Design the wheel that stirs the air of a laboratory oven at up to 450 C, drawing it in at the middle and throwing it out over a ring of heating wire, at 1,400 rpm with 0.2 N m from the motor. It sits against a hub flange 38 mm across, round a 20 mm boss, with three M3 threads on a 15 mm radius; from that flange's face a perforated baffle stands 34 mm ahead and a plate with an 88 mm air inlet 4 mm behind, and the heater's posts leave a radius of 102 mm free. We need 1,000 a year.

At 450 C plastics and aluminium are out, so I take 304 stainless. A single laser-cut blank of 1 mm sheet with folded blades needs no welds that could distort in the heat.

A 60 mm disc carries six flat arms, and on each a radial blade is bent up 26 mm high. That leaves 8 mm to the baffle. The blades run from radius 48 to 92: they begin outside the 88 mm inlet, and the outermost corner, at 92.7 mm, clears the heater's posts by 9.

Each blade weighs about 8.7 g, and at 1,400 rpm it pulls with 0.0087 x 0.07 x 147² = 13 N. This acts some 12.5 mm above the arm, so the 19.5 mm wide arm sees about 50 MPa in bending, which the steel bears hot.

A 20.2 mm hole centres the wheel on its boss. It is balanced on the hub by grinding the blades' tips.

CAD program (CadQuery, mm):

```python
"""Fan wheel. It is balanced on its hub to G 6.3, by grinding the blades' tips."""

import cadquery as cq

SHEET = 1
CLEAR = {2: 2.4, 2.5: 2.9, 2.9: 3.4, 3: 3.4, 3.5: 4, 4: 4.5, 5: 5.5, 6: 6.6}
FAN_R = 95
FAN_BLADES = 6

# The blade's flat, and the flange bent up along its edge
flange = (
    cq.Workplane("YZ", origin=(48, 0, 0))
    .moveTo(8.5, 0)
    .lineTo(11 - 2 * SHEET, 0)
    .tangentArcPoint((11, 2 * SHEET), relative=False)
    .lineTo(11, 26)
    .lineTo(11 - SHEET, 26)
    .lineTo(11 - SHEET, 2 * SHEET)
    .tangentArcPoint((11 - 2 * SHEET, SHEET), relative=False)
    .lineTo(8.5, SHEET)
    .close()
    .extrude(FAN_R - 3 - 48)
)
blade = (
    cq.Workplane("XY", origin=(0, -11, 0))
    .box(FAN_R - 3, 11 + 8.5, SHEET, centered=False)
    .union(flange)
)

wheel = cq.Workplane("XY").circle(60 / 2).extrude(SHEET)
for k in range(FAN_BLADES):
    wheel = wheel.union(blade.rotate((0, 0, 0), (0, 0, 1), k * 360 / FAN_BLADES))

# The hub's hole and the holes for its screws
bores = (
    cq.Workplane("XY")
    .circle(20.2 / 2)
    .extrude(SHEET)
)
screws = (
    cq.Workplane("XY")
    .polarArray(15, 0, 360, 3)
    .circle(CLEAR[3] / 2)
    .extrude(SHEET)
)

result = wheel.cut(bores).cut(screws)
```
